A round cross bar carries the hinges of a motor-driven leg frame. It stands on a flat steel base plate, and this part fills the space between them.

- The bar is 24 mm in diameter, its axis 11.5 mm above the plate. Its underside has a milled flat 7.5 mm below the axis, 150 mm long, with 6 mm corner radii at the ends.
- Four M5 screws pass up through plate and part into the bar, 5 mm either side of the axis and 60 mm either side of the middle.
- The base plate is 146 mm wide along the bar.
- The hinges pull with up to 600 N across the bar, 35.5 mm above the plate, in both directions.
- The joint must stay tight for years of rental use.
- Needed: 600 a year.

The gap is 11.5 − 7.5 = 4 mm, so this is a 4 mm plate. The pull tries to rock the bar with 600 N × 35.5 mm = 21 N m. The screws resist best when the full width of the flat bears, so the part is 24 mm wide against a flat of 18.7 mm.

It is 138 mm long. That leaves 6 mm at each end of the flat, clear of the cutter's corner radii, and keeps the part within the base plate.

Steel is used because a plastic packer would creep and let the screws go slack. Sheet of the right thickness needs only a laser-cut outline and four 5.5 mm clearance holes, with no machining of the faces. Zinc plating keeps rust out of the joint.

The model, in FreeCAD:

```python
"""Bar seat."""

import FreeCAD as App
import Part
from FreeCAD import Vector

BAR_D = 24
BAR_FLAT_L = 150
BAR_SEAT_T = 4
BAR_ROW, BAR_PAIR = 5, 60  # two rows of screws on a flat 18.7 wide: it lifts at 44 N m, and the hinges' pull gives 21
BAR_SCREWS = [(x, y) for x in (-BAR_ROW, BAR_ROW) for y in (-BAR_PAIR, BAR_PAIR)]

length = BAR_FLAT_L - 12
seat = Part.makeBox(BAR_D, length, BAR_SEAT_T, Vector(-BAR_D / 2, -length / 2, 0))
corners = [e for e in seat.Edges if abs(e.CenterOfMass.z - BAR_SEAT_T / 2) < 1e-6]
seat = seat.makeFillet(3, corners)

holes = [Part.makeCylinder(2.75, BAR_SEAT_T + 2, Vector(x, y, -1)) for x, y in BAR_SCREWS]
result = seat.cut(holes)
Part.show(result)
```
